When a 600 A knife blade opens, something other than its silvered copper should take the arc. Design the piece that goes on each face of the blade's nose.

Take the blade's pivot as the datum, x along the closed blade and y toward the fixed contacts. The nose has corners at (141, 46), (162, 40) and (170, 0). A sprung finger, 14 mm wide and centred at x = 159, presses on each piece near y = 0 with 15 N; its height will be set to suit you.

The blade opens away from the contacts. Its copper parts at 12 degrees, and your piece must keep touching its finger until at least 16.

The main contact's leaves end at x = 130 and lie beyond y = 23. As the switch closes, the blade swings on past its rest by about 9 degrees, and your piece must not strike them. We need 9,000 a year.

Steel melts some 400 °C higher than copper and costs little, so a plain DC01 plate, 1.5 mm thick, takes the arc and spares the silvered blade.

Its outer edges follow the nose, so hardly any copper stands beyond it for the arc to jump to. It reaches back to y = 46 and 40, which keeps it under the finger until about 18 degrees, well after the copper has parted.

The inner edge slants from x = 134 at the front to 141 at the back. The slant is for the overswing: a straight edge at 134 would meet the leaves after about 5 degrees, while this one has nearly 11.

Two 4.1 mm holes take rivets through the blade, and two of them stop the tip from turning. They lie near the inner edge, clear of the finger's track.

At 9,000 a year a compound die pays. It cuts outline and holes in one stroke and keeps them true to each other. The corners are rounded to 1.5 mm.

CAD program (FreeCAD, mm):

```python
"""Arcing tip. The origin is the blade's pivot, on the blade's face; x is reversed from the brief, so the nose lies at negative x."""

import FreeCAD as App
import Part
from FreeCAD import Vector

TIP_HOLE = 4.1
BLADE_R = 170
TIP_ROOT = 134
TIP_T = 1.5
BLADE_END, TIP_RIVET_XY = [(-TIP_ROOT - 7, 46), (8 - BLADE_R, 40), (-BLADE_R, 0)], [(-142, 9), (-144, 24)]


def outline(*points):
    corners = [Vector(x, y, 0) for x, y in points]
    return Part.Face(Part.makePolygon(corners + corners[:1]))


tip = outline((-TIP_ROOT, 0), *BLADE_END).extrude(Vector(0, 0, TIP_T))
upright = [e for e in tip.Edges if e.BoundBox.ZLength > TIP_T / 2]
tip = tip.makeFillet(1.5, upright)

for x, y in TIP_RIVET_XY:
    tip = tip.cut(Part.makeCylinder(TIP_HOLE / 2, TIP_T + 2, Vector(x, y, -1)))

result = tip
Part.show(result)
```
